- Turns a 3 mm steel rope through 180 degrees in a plastering machine's lift. Two places in each machine use it: 600 a year.
- The two falls of rope must lie 90 mm apart, centre to centre. In one place another sheave, 74 mm across, stands between them.
- It runs on a sealed ball bearing, 28 mm outside and 8 mm wide, whose middle lies in the rope's plane. The outer ring turns with the sheave.
- The carrier's flat face is 7 mm from the rope's plane.
- Fixed 5 mm pins, centred 52.5 mm from the axis, stop a slack rope from jumping off.
- Load on the axis: 980 N in work, 1,200 N if the rope snags. Speed up to 76 rpm, with mortar splashes.

The falls fix the rope's circle at 90 mm, thirty times the rope's diameter, which is gentle on it. The other sheave between the falls then has 6.5 mm clear on each side.

The groove's floor is 87 mm across and 3.2 mm wide. Its sides open to 6.4 mm at the rim, so a rope arriving slightly askew runs in without scraping. The rim is 98 mm in diameter. That leaves 1 mm to the keeper pins, too little for a 3 mm rope to escape.

At 11 mm wide, the sheave clears the carrier's face by 1.5 mm. The bearing presses into a seat about 0.016 mm under size, because its outer ring turns under the load and would creep in a loose one. A 1.5 mm lip stops it on the groove's centre. Rim, groove and seat are turned from C45 bar in one chucking, so they run true to each other.

CAD program (build123d, mm):

```python
"""Large sheave."""

from build123d import *

ROPE_D = 3
LARGE = 90
SHEAVE_RIM_H = 4
SHEAVE_W = 11
SHEAVE_BEARING = (12, 28, 8)


def outline(corners):
    """A sketch through corners (x, y), or (x, y, radius) where one is rounded."""
    with BuildSketch() as sketch:
        Polygon(*[c[:2] for c in corners], align=None)
        for x, y, radius in [c for c in corners if len(c) == 3]:
            fillet(sketch.vertices().sort_by_distance((x, y, 0))[0], radius)
    face = sketch.face()
    return face if face.normal_at().Z > 0 else -face


def turned(profile):
    """Revolves a half section, given as (radius, z), about z."""
    revolve(Plane.XZ * outline(profile), Axis.Z)


SHEAVE_LIP = (SHEAVE_W - SHEAVE_BEARING[2]) / 2
SHEAVE_SEAT = SHEAVE_BEARING[1] / 2 - 0.008  # 28 N7: the outer ring turns under its load
SHEAVE_BORE = [(SHEAVE_SEAT + 0.5, SHEAVE_W / 2), (SHEAVE_SEAT, SHEAVE_W / 2 - 0.5), (SHEAVE_SEAT, SHEAVE_LIP - SHEAVE_W / 2), (12, SHEAVE_LIP - SHEAVE_W / 2), (12, -SHEAVE_W / 2)]


def sheave_groove(d):
    rim, root = d / 2 + SHEAVE_RIM_H, (d - ROPE_D) / 2
    return [(rim, -3.2), (root, -1.6), (root, 1.6), (rim, 3.2)]


d = LARGE

with BuildPart() as wheel:
    turned([(d / 2 + SHEAVE_RIM_H, -SHEAVE_W / 2), *sheave_groove(d), (d / 2 + SHEAVE_RIM_H, SHEAVE_W / 2), *SHEAVE_BORE])

result = wheel.part
```
